Between the steel door of an incubator and its acrylic pane goes a bedding layer, one per door and 800 a year, that holds the 1.9 kg pane without rattle and keeps cleaning liquid from creeping in round the window. The window is 572 × 332 mm with 10 mm corners and the pane 640 × 424 mm, both on one centre, from which four weld studs stand 299 mm to the sides and 110 mm up and down, each with a base 6 mm across and 0.8 mm high. The pane warms from 20 to 50 °C and grows more than the door, and metal strips over the studs press it towards the layer.

The joint must stick, seal and still let the pane grow. Acrylic expands about 58 × 10⁻⁶ per K more than steel, so at the outer edge the pane moves 58 × 10⁻⁶ × 30 K × 308 mm = 0.5 mm. Double-sided polyethylene foam, 1 mm thick, can shear that far; a thin film of glue could not.

The same 1 mm lifts the pane clear of the 0.8 mm stud bases, so they cannot catch in its holes as it grows.

I cut the tape as one closed frame on a steel-rule die, which leaves no joints for liquid to enter. It is 616 × 350 mm outside. The inner edge stands 1 mm back from the window, so slight misplacement does not show.

The frame is 21 mm wide at the sides, where 7 mm holes clear the stud bases and leave at least 5.5 mm of foam. Above and below it is 8 mm wide. The pane's 19 N spreads over about 23 800 mm², less than 0.001 MPa.

The part in CadQuery (millimetres):

```python
"""Door tape."""

import cadquery as cq

CORNER_R = 4  # of the tape's outer corners
WINDOW_H = 332
WINDOW_R = 10
DOOR_WINDOW_W = 572
TAPE_T = 1
STUD_OUT = 13
STUD_Z = 110
STUD_HOLE = 7
TAPE_MARGIN = (44, 18)
TAPE_EASE = 2


def studs(wp, width):
    """The four weld studs round a window, in the frame of its pane."""
    return wp.rarray(width + 2 * STUD_OUT, 2 * STUD_Z, 2, 2)


width = DOOR_WINDOW_W

window = (
    cq.Workplane("XY")
    .rect(width + TAPE_EASE, WINDOW_H + TAPE_EASE)
    .extrude(TAPE_T)
    .edges("|Z")
    .fillet(WINDOW_R)
)

tape = (
    cq.Workplane("XY")
    .rect(width + TAPE_MARGIN[0], WINDOW_H + TAPE_MARGIN[1])
    .extrude(TAPE_T)
    .edges("|Z")
    .fillet(CORNER_R)
    .cut(window)
)

holes = studs(cq.Workplane("XY"), width).circle(STUD_HOLE / 2).extrude(TAPE_T)

result = tape.cut(holes)
```
